The main brush of a robot vacuum needs a core that holds bristles and rubber blades. It must bring dirt toward the middle, where the bin's mouth is.

Datum: the core's axis and mid-length. Seen from its driven end, +z in the program, it turns clockwise, at 1,260 rpm with 0.04 N m, 0.15 in a jam.

- End plugs: their flanges, 18 across, stand 142 apart. Each has a knurled spigot, 10 long and 7.06 across at its root, and two keys opposite each other, 2 wide and 1.9 long, between radii 5.7 and 8.6.
- Two rubber blades, 138 long. Each has a foot 4.6 wide between radii 5.6 and 7.0, and a neck 2 thick above it. They must not creep out.
- Bristle tufts: 2.8 across, 14 long, driven in on wire anchors. Their tips must sweep 38 diameter.

We make 100,000 robots a year, one core in each.

The section is the same from end to end, so the core is an ABS extrusion, sawn to 142 mm and then drilled for its tufts.

Outside it is 18 mm, flush with the plugs, and the bore is 7 mm, a press fit on the spigots. Two T-slots opposite each other take the blades' feet with 0.1 mm of play. The blades slide in from the end and the plugs' keys shut them in: 138 + 2 × 1.9 = 141.8 mm, so the blades cannot creep out and need no glue. In a jam each key carries about 10 N.

A 14 mm tuft that sweeps a 19 mm radius must stand at radius 5, so the holes are 4 mm deep. That leaves 1.5 mm to the bore. They are 2.7 mm wide, to grip the 2.8 mm tufts.

The 41 holes form two staggered rows at 6.6 mm pitch. Each row is a V whose ends lead its middle by 40 to 44°, so the bristles push dirt inward to the mouth. But the core also fits its plugs end for end, and then the Vs push dirt outward. So a dab of paint, 3 mm across, marks the driven end's face, between the slots. It goes on in the drilling jig, before the core is let go, and the drive's plug is pressed in at the painted end.

CAD program (CadQuery, mm):

```python
"""Roller core."""

import cadquery as cq

TUFT_D = 2.8
CORE_D = 18
CORE_L = 142
CORE_BORE = 7
BLADE_T = 2
BLADE_FOOT_W = 4.6
BLADE_FOOT = (5.6, 7)
ROW_TUFTS, ROW_PITCH, ROW_SWEEP, ROW_DEPTH = 21, 6.6, 22, 4  # each row is a V whose ends lead its middle by twice the sweep


def whole(half):
    """An outline from its right half."""
    return [*half, *[(x, -y) for x, y in reversed(half) if y]]


def roller_body():
    """The extruded core: a tube with a T-slot for each blade."""
    (low, high), play = BLADE_FOOT, 0.1
    tube = cq.Workplane("XY").circle(CORE_D / 2).circle(CORE_BORE / 2).extrude(CORE_L / 2, both=True)
    slot = (
        cq.Workplane("XY")
        .polyline(whole([(low - play, BLADE_FOOT_W / 2 + play), (high + play, BLADE_FOOT_W / 2 + play), (high + play, BLADE_T / 2 + play),
                         (CORE_D, BLADE_T / 2 + play)]))
        .close()
        .extrude(CORE_L / 2, both=True)
    )
    return tube.cut(slot).cut(slot.rotate((0, 0, 0), (0, 0, 1), 180))


def tuft_hole(row, z):
    """A tuft's hole, from its floor outward. The roller turns toward smaller angles, so each V gathers toward the middle."""
    reach = ROW_PITCH * (ROW_TUFTS - 1) / 2
    angle = 90 + 180 * row + ROW_SWEEP * (1 - 2 * abs(z) / reach)
    return (
        cq.Workplane("YZ", origin=(CORE_D / 2 - ROW_DEPTH, 0, z))
        .circle((TUFT_D - 0.1) / 2)
        .extrude(CORE_D / 2)
        .rotate((0, 0, 0), (0, 0, 1), angle)
    )


core = roller_body()  # a dab of paint marks the driven end's face, at +z
for row in (0, 1):
    for k in range(ROW_TUFTS - row):  # the rows are staggered
        core = core.cut(tuft_hole(row, ROW_PITCH * (k - (ROW_TUFTS - row - 1) / 2)))

result = core
```
